- Foot of a stand that holds a liquid dispenser beside a microscope. It keeps a post upright and ties it to the microscope.
- Datum: the post's axis at table level; x to the right, y to the back.
- Post: 60 mm square with 3 mm corner radii. Its end face is 21 mm above the table and has four M6 threads, 18 mm deep, at x and y ±15.
- Microscope's plate: 10 mm thick, on the same table, with its right edge at x = -25. It has two M6 through threads at x = -40, y = ±37.5.
- Load: 123 N down at y = -72 (filled dispenser and a leaning hand), and a 100 N push sideways 450 mm above the table.
- A sliding shelf comes down to 26 mm above the table, where it stops on the foot's top, so only the post may rise above 26 mm.
- Indoors, with oil, water and alcohol.
- 50 a year.

The foot has to sit on two levels at once, the table and a 10 mm plate. I mill it from 6061-T6 plate, 130 x 102 x 26 mm, top first, then turned over for a relief 10 mm high. The relief's step is at x = -22, 3 mm clear of the plate's edge.

The post stands in a pocket 5 mm deep with 0.3 mm of play a side. It has round reliefs, 6 mm across, at the corners. Four M6 screws come up from counterbores 6.5 mm deep, with 14.5 mm of metal between their heads and the post.

Over the plate 16 mm remains. The two plate screws sink 6.5 mm into it, so their heads lie below the top.

The load acts about 21 mm ahead of the front edge, so the foot relies on the plate screws. The wall between the left counterbores and the relief is only 1.5 mm; the clamping force passes above it.

The part in CadQuery (millimetres):

```python
"""Base."""

import cadquery as cq

M4 = 4
M5 = 5
M6 = 6
CLEARANCE = {M4: 4.5, M5: 5.5, M6: 6.6}
COUNTERBORE_D, COUNTERBORE_DEPTH = 11, 6.5
LEAD_IN = 0.5
COLUMN_W = 60
SLOT_PITCH = 30
BASE_L, BASE_W, BASE_T = 130, 102, 26
BASE_RIGHT = 36
BASE_R = 10
BASE_CHAMFER = 2
RELIEF_L, RELIEF_H = 72, 10  # the step keeps a wall of 1.5 to the counterbores
POCKET_PLAY = 0.3
POCKET_DEPTH = 5
POCKET_CORNER_D = 6
POCKET_CORNER_PITCH = (55, 62)
FIXING_X = -40
FIXING_PITCH = 75  # two M6, three steps of a 25 mm grid apart
BASE_LEFT = BASE_RIGHT - BASE_L
POCKET_W = COLUMN_W + 2 * POCKET_PLAY


def grid(pitch_u, pitch_v, u=0, v=0):
    """The four corners of a hole pattern about (u, v)."""
    return [(u + i * pitch_u / 2, v + j * pitch_v / 2) for j in (-1, 1) for i in (-1, 1)]


CORES = grid(SLOT_PITCH, SLOT_PITCH)
POCKET_CORNERS = grid(*POCKET_CORNER_PITCH)
FIXING_HOLES = [(FIXING_X, side * FIXING_PITCH / 2) for side in (-1, 1)]

base = (
    cq.Workplane("XY", origin=(BASE_LEFT, 0, 0))
    .box(BASE_L, BASE_W, BASE_T, centered=(False, True, False))
    .edges("|Z")
    .fillet(BASE_R)
    .faces(">Z")
    .chamfer(BASE_CHAMFER)
)

# Relief for the microscope's base plate
relief = cq.Workplane("XY", origin=(BASE_LEFT, 0, 0)).box(
    RELIEF_L, BASE_W, RELIEF_H, centered=(False, True, False)
)
base = base.cut(relief)

# Pocket that locates the column, with its lead-in and corner reliefs
top = cq.Workplane("XY", origin=(0, 0, BASE_T))
pocket = (
    top.rect(POCKET_W, POCKET_W)
    .extrude(-POCKET_DEPTH)
    .edges("|Z")
    .fillet(POCKET_CORNER_D / 2)
)
pocket_rim = cq.selectors.BoxSelector(
    (-POCKET_W / 2 - 0.1, -POCKET_W / 2 - 0.1, BASE_T - 0.1),
    (POCKET_W / 2 + 0.1, POCKET_W / 2 + 0.1, BASE_T + 0.1),
)
base = base.cut(pocket).edges(pocket_rim).chamfer(LEAD_IN)
base = (
    base.copyWorkplane(top)
    .pushPoints(POCKET_CORNERS)
    .hole(POCKET_CORNER_D, POCKET_DEPTH)
)
base = (
    base.copyWorkplane(top)
    .pushPoints(FIXING_HOLES)
    .cboreHole(CLEARANCE[M6], COUNTERBORE_D, COUNTERBORE_DEPTH)
)

# Column screws from below
bottom = cq.Workplane(cq.Plane(origin=(0, 0, 0), xDir=(1, 0, 0), normal=(0, 0, -1)))
base = (
    base.copyWorkplane(bottom)
    .pushPoints(CORES)
    .cboreHole(CLEARANCE[M6], COUNTERBORE_D, COUNTERBORE_DEPTH)
)

result = base
```
